A gripper's flat palm has to be joined to the web of a metal fork that lifts it; this block does that. Origin on the lifting axis, x along the arm, z square to the palm; mm.

The web's front face is at x = 52. It is 2 thick and 25 high, with an 8 hole in the middle and 3.4 holes at y = ±17.5.

The palm's root is two acrylic sheets, each 3 thick and varying by 5%, which meet at z = 0. It starts at x = 55, 20.4 wide, and widens evenly to 40.6 at x = 76. Both sheets have 3.4 holes at (60.5, ±6). A motor mount, 3 thick, lies behind them, on the -z side, at the same holes and must come off backward. Its round body starts at x = 68.

If the arm is held, 5.6 N acts at x = 178, either way along z. Indoors, 200 a year.

The sheets vary in thickness, so a closed pocket would be loose or tight. I leave the recess open at the back: two M3 screws pull mount and palms against a 5 mm front cheek, whatever the stack measures. The recess follows the root's taper with 0.1 mm of room, which keeps the palm within about 0.1 mm of the middle.

That shape, at 200 a year, is printed in PETG, front cheek down; only the pilot needs support. The block is 13 x 44.5 x 16 mm and ends at x = 65.

Heat-set inserts take the screws. A held arm pries the palm over the cheek's edge, 4.5 mm from the screws: 5.6 x 113 / 4.5 = 140 N, or 70 N each. At the web the moment is 5.6 x 126 = 706 N mm. The block's half height of 8 mm turns this into 88 N, shared by two more inserts.

A 7.7 mm pilot, 1.8 mm long, places the block in the web.

CAD program (build123d, mm):

```python
"""Adapter block. The tang lies in a recess that is open to the back, and two screws clamp it flat against the front cheek."""

from build123d import *

SHEET = 3                                   # extruded acrylic, bought to +-5% on its thickness
PLAY = 0.2                                  # the palm's root in the recess, half on each side
ALU = 2
PIVOT_HOLE = 8
FORK_L = 52
BLOCK = (13, 44.5, 16)
BLOCK_FLOOR, BLOCK_SCREW_Y = 3, 17.5
INSERT_D, INSERT_ROOM, BLOCK_INSERT, TANG_INSERT = 4, 0.8, 4, 3  # M3 heat-set inserts and their lengths
TANG_X, ROOT_X = FORK_L + BLOCK_FLOOR, FORK_L + BLOCK[0]
TANG_HALF, TANG_SCREWS = 10.2, [(TANG_X + 5.5, side * 6) for side in (-1, 1)]
PALM_HALF, PALM_NOSE_HALF, PALM_HIP, PALM_SHOULDER, PALM_END = 20.3, 7.3, 76, 106.5, 121
LOW, HIGH = (Align.CENTER, Align.CENTER, Align.MIN), (Align.CENTER, Align.CENTER, Align.MAX)


def palm_outline():
    """The hip's slanted edges run on into the block as the tang."""
    half = [(TANG_X, TANG_HALF), (PALM_HIP, PALM_HALF), (PALM_SHOULDER, PALM_HALF), (PALM_END, PALM_NOSE_HALF)]
    with BuildSketch() as outline:
        Polygon(*[(x, -y) for x, y in half], *half[::-1], align=None)
    return outline.sketch


length, width, depth = BLOCK
with BuildPart() as block:
    with Locations((FORK_L, 0)):
        Box(length, width, depth, align=(Align.MIN, Align.CENTER, Align.CENTER))
    with BuildSketch(Plane.XY.offset(SHEET)):
        add(palm_outline())
        offset(amount=PLAY / 2, kind=Kind.INTERSECTION)
    extrude(amount=-depth, mode=Mode.SUBTRACT)
    chamfer([e for e in block.edges().group_by(Axis.Z)[0] if FORK_L + 1 < e.center().X < ROOT_X - 1 and abs(e.center().Y) < BLOCK_SCREW_Y], 0.5)
    with Locations(*[(x, y, SHEET) for x, y in TANG_SCREWS]):
        Cylinder(INSERT_D / 2, TANG_INSERT + INSERT_ROOM, align=LOW, mode=Mode.SUBTRACT)
    with Locations(Plane.YZ.offset(FORK_L)):
        with GridLocations(2 * BLOCK_SCREW_Y, 0, 2, 1):
            Cylinder(INSERT_D / 2, BLOCK_INSERT + 2 * INSERT_ROOM, align=LOW, mode=Mode.SUBTRACT)
        Cylinder(PIVOT_HOLE / 2 - 0.15, ALU - 0.2, align=HIGH)  # pilot
    chamfer(block.edges().group_by(Axis.X)[0], 0.4)

result = block.part
```
